Design the hidden piece that joins a sloping leg to the short upright below it, at each of eight corners of a simulator base (160 a year, indoors). Both are hollow profiles with an octagonal bore 44.2 mm across flats, and the leg leans 45° toward the middle of the base, pushing down its axis with up to 1.1 kN. From the point where the centrelines meet, the leg has holes for M8 screws in its inner, lower wall at 40 and 85 mm, the upright is crossed by an M8 screw 46 mm down, and it ends 84 mm down, where a levelling foot's M10 stem enters by 20 mm.

A bent link cut in one piece holds the 45° by itself, with no weld to pull it out of true. It is laser-cut from 15 mm 6061 plate. Each flat of the bore is 18.3 mm wide, so the plate's edge lies fully on a flat. A width of 43.6 mm leaves 0.6 mm to slide in.

The upper arm is 100 mm long and has two M8 threads, 16 mm deep, in its inner edge. The leg's screws pull that edge against the wall. The lower arm ends flush with the upright and takes the foot in an M10 thread 23 mm deep, so the stem never bottoms. With 15 mm of plate, 2.5 mm remains on each side of that thread. A 9 mm hole lets the cross screw pass.

The part in CadQuery (millimetres):

```python
"""Knee link, lying flat: the centrelines meet 7.5 mm above the origin, at half the plate's thickness; y points up the upright and x toward the middle of the base."""

from math import radians, tan
import cadquery as cq


def tand(angle):
    return tan(radians(angle))


PITCH = {3: 0.5, 4: 0.7, 5: 0.8, 6: 1, 8: 1.25, 10: 1.5, 12: 1.75}  # ISO metric coarse
CLEAR = {3: 3.4, 4: 4.5, 5: 5.5, 6: 6.6, 8: 9}
TAP_DRILL = {3: 2.5, 4: 3.3, 5: 4.2, 6: 5, 8: 6.8, 10: 8.5, 12: 10.2}
LEG_BORE = 44.2
LEG_SLOPE = 45
POST_LENGTH = 84
KNEE_HEIGHT = 108
MITRE = LEG_SLOPE / 2
LINK_THICK, LINK_WIDTH, LINK_ARM, LINK_SCREWS = 15, 43.6, 100, (40, 85)
FOOT_STEM = 20
CROSS_HEIGHT = 62


def point(place, *at):
    return (place * cq.Location(at)).toTuple()[0]


def blind(at, along, thread, depth):
    """A tapped hole with its drill point, from its mouth inward."""
    r = TAP_DRILL[thread] / 2
    drill_depth = depth + 3 * PITCH[thread]
    return (
        cq.Workplane(cq.Plane(origin=at, xDir=along, normal=(0, 0, 1)))
        .polyline([
            (0, 0),
            (0, thread / 2),
            (depth, thread / 2),
            (depth, r),
            (drill_depth, r),
            (drill_depth + 0.6 * r, 0),
        ])
        .close()
        .revolve(360, (0, 0, 0), (1, 0, 0))
    )


LINK_IN, LINK_OUT = LEG_BORE / 2, LEG_BORE / 2 - LINK_WIDTH
LINK_LEAN = cq.Location((0, 0, 0), (0, 0, 1), -LEG_SLOPE)

tips = [point(LINK_LEAN, x, LINK_ARM, 0)[:2] for x in (LINK_IN, LINK_OUT)]
link = (
    cq.Workplane("XY")
    .polyline([
        (LINK_IN, -POST_LENGTH),
        (LINK_IN, -LINK_IN * tand(MITRE)),
        *tips,
        (LINK_OUT, -LINK_OUT * tand(MITRE)),
        (LINK_OUT, -POST_LENGTH),
    ])
    .close()
    .extrude(LINK_THICK)
    .edges("|Z")
    .filter(lambda e: abs(e.Center().y) > LINK_WIDTH / 2)
    .fillet(3)
)

for y in LINK_SCREWS:
    link = link.cut(blind(point(LINK_LEAN, LINK_IN, y, LINK_THICK / 2), point(LINK_LEAN, -1, 0, 0), 8, 16))
link = link.cut(blind((0, -POST_LENGTH, LINK_THICK / 2), (0, 1, 0), 10, FOOT_STEM + 3))
link = link.cut(
    cq.Workplane("YZ", origin=(LINK_IN, CROSS_HEIGHT - KNEE_HEIGHT, LINK_THICK / 2))
    .circle(CLEAR[8] / 2)
    .extrude(-(LINK_WIDTH + 1))
)

result = link
```
